- Lets the user read the oil level in a vacuum pump's exhaust filter.
- Lies in a round pocket, 27.8 mm bore and 7.1 mm deep.
- In front of it: a plastic washer 0.5 mm thick with a 21 mm bore, on a metal shelf.
- Behind it: an O-ring, 21 mm bore and 3.5 mm cord, which fills the rest of the depth and should be squeezed 20 to 28 %.
- Inside pressure up to 0.7 bar, pushing it against the washer.
- Warm mineral oil on the back, 60 °C; wiped with a cloth at each service for years and must stay clear.
- 2,000 a year.

Years of wiping would scratch a clear plastic and dull the level, so this is glass. Borosilicate also takes the warm oil without trouble.

The seal allows a thickness of 3.8 to 4.08 mm. Sheet of 4 mm fits and leaves 2.6 mm for the cord, 26 % squeeze. Strength is no issue: over the washer's 21 mm bore, 1.2 x 0.07 x (10.5/4)² is 0.6 MPa.

A plain disc can be cut straight from sheet. At 27 mm it has 0.4 mm of room all round, so a slightly rough or oval edge does not jam in the pocket, and it still covers the O-ring's 24.5 mm centreline.

The part in FreeCAD (millimetres):

```python
"""Window."""

import FreeCAD as App
import Part
from FreeCAD import Vector

GLASS_D = 27
GLASS_T = 4

glass = Part.makeCylinder(GLASS_D / 2, GLASS_T)

result = glass
Part.show(result)
```
